The front bearing of a small motor must be held in its shield without end play. This part clamps it from inside, where no tool can reach once the rotor is in place.

- Datum: shaft axis and the bearing's rear face.
- Bearing: outer ring 35 mm outside, with a flat land from 30 mm outward. The inner ring, 21.4 mm across, turns and must not be touched. The bearing stands 0.4 mm proud of the shield.
- Three M2.5 screws come from the front on a 42 mm circle at 60°, 180° and 300°. They end 2.5 mm behind the datum.
- Three tapered pegs on the shield, on radius 22.2 mm at 0°, 120° and 240°, are 2.9 mm across at the datum and reach 2.4 mm behind it.
- Room: 53 mm across; the fixed windings begin 3.2 mm behind the datum, and inside them a rotating ring 4.5 mm behind it. A 19 mm shaft collar turns inside.
- End load 74 N. Yearly need 30,000.

The screws can only be turned from the front, so this plate must be its own nut and must not rotate. It is a 2.5 mm steel blank, 48 mm across, with three tapped M2.5 holes. The end load is about 25 N a screw.

Three open notches, 3.1 mm wide, fit the pegs with 0.2 mm of play and keep the threads under the screws. If the plate slides back against the rotating ring during assembly, the pegs still reach 0.4 mm into the notches.

The 24 mm bore clears the inner ring by 1.3 mm a side and covers the outer ring's land. Because the bearing stands proud, the plate bears on it and never on the shield.

A compound die blanks the S235 sheet; the holes are then drilled and tapped in a jig. Zinc plating guards against rust.

CAD program (build123d, mm):

```python
"""Bearing retainer. Its three notches stay on the front shield's pegs even when it lies back on the rotating ring.
Its rear face is at z = 0; the bearing's rear face, the datum, is at z = 2.5, and z points to the front."""

import math
from build123d import *

M25 = 2.5
RETAINER_CIRCLE = 42
RETAINER_SCREWS = 60
GUIDE_R = 22.2
GUIDE_D = 3
GUIDE_PLAY = 0.1
RETAINER_D, RETAINER_BORE, RETAINER_T = 48, 24, 2.5

with BuildPart() as part:
    with BuildSketch() as blank:
        Circle(RETAINER_D / 2)
        with PolarLocations(GUIDE_R + GUIDE_D, 3):
            SlotCenterToCenter(2 * GUIDE_D, GUIDE_D + GUIDE_PLAY, mode=Mode.SUBTRACT)
        fillet([v for v in blank.vertices() if math.hypot(v.X, v.Y) > RETAINER_D / 2 - 0.01], RETAINER_T / 2)
        Circle(RETAINER_BORE / 2, mode=Mode.SUBTRACT)
        with PolarLocations(RETAINER_CIRCLE / 2, 3, RETAINER_SCREWS):
            Circle(M25 / 2, mode=Mode.SUBTRACT)
    extrude(amount=RETAINER_T)

result = part.part
```
